The battery of a racing quadcopter, 220 g and wrapped in soft film, is strapped down on a flat top plate. A pad between them must stop it sliding and keep it off the plate's screw heads, which stand 1.65 mm high and are 5.7 mm across. From the centre between the motors, y forward, the nearest heads are at (±13.5, ±26) and (±10.5, -74.5) mm. The plate is at least 30 mm wide between y 21 and y -68. It has two openings on its centreline, 15 mm wide from y 8 to -17 and 8 mm wide from y -20 to -30, which should stay open. Manoeuvres load the battery with 22 N. Summer sun, dust and some 400 pads a year complete the picture.

EPDM grips the battery's film and stands sun and heat. I cut the pad from self-adhesive sheet, which needs no mould and no separate glue.

The thickness follows from the screw heads: 2.5 mm of rubber over heads of 1.65 mm leaves 0.85 mm for the rubber to sink under the strap before the film touches steel.

In plan the pad is 25 mm wide and 89 mm long, from y 21 to y -68. It stops 2 mm behind the front heads and well over 3 mm ahead of the rear ones. Between y -22.5 and -29.5 it narrows to 18 mm, which also clears the heads at y -26. The plate's two openings are repeated in it.

Lengthwise grooves, 0.4 mm wide, 0.3 mm deep and 1.5 mm apart, give the surface edges that hold against sideways sliding and let dust settle below the contact face. They are engraved before the outline is cut.

The part in build123d (millimetres):

```python
"""Battery pad."""

from build123d import *

TOP_WINDOWS = [[(4, 8, 2), (7.5, 4, 2), (7.5, -14, 2), (4, -17, 2)], [(4, -20, 1.5), (4, -30, 1.5)]]
PAD_T, PAD_GROOVE, PAD_GROOVE_DEEP, PAD_PITCH = 2.5, 0.4, 0.3, 1.5  # the pad carries the battery 0.85 above the screw heads
PAD_OUTLINE = [(10, 21, 1), (12.5, 18.5, 1), (12.5, -19.5, 1), (9, -22.5, 3), (9, -29.5, 3), (12.5, -32.5, 1), (12.5, -68, 1.5), (9, -68, 2), (4, -64.5, 8)]
PAD_GROOVES = [(8.5, 3, 18, -18), (1, 8, -34, -63)]  # first x, count, from y, to y


def outline(corners):
    """A face through corners (x, y, radius)."""
    if sum(a[0] * b[1] - a[1] * b[0] for a, b in zip(corners, corners[1:] + corners[:1])) < 0:
        corners = corners[::-1]
    with BuildSketch() as face:
        Polygon(*[c[:2] for c in corners], align=None)
        for x, y, radius in corners:
            if radius:
                fillet(face.vertices().sort_by_distance((x, y, 0))[0], radius)
    return face.sketch


def about_y(half):
    return outline(half + [(-x, y, r) for x, y, r in reversed(half)])


def pad_grooves():
    """Each groove of the battery pad: x, from y, to y."""
    return [(side * (x + k * PAD_PITCH), y0, y1) for x, count, y0, y1 in PAD_GROOVES for side in (-1, 1) for k in range(count)]


with BuildPart() as pad:
    with BuildSketch():
        add(about_y(PAD_OUTLINE))
        for window in TOP_WINDOWS:
            add(about_y(window), mode=Mode.SUBTRACT)
    extrude(amount=PAD_T)
    with BuildSketch(Plane.XY.offset(PAD_T)):
        for x, y0, y1 in pad_grooves():
            with Locations((x, (y0 + y1) / 2)):
                Rectangle(PAD_GROOVE, y0 - y1)
    extrude(amount=-PAD_GROOVE_DEEP, mode=Mode.SUBTRACT)

result = pad.part
```
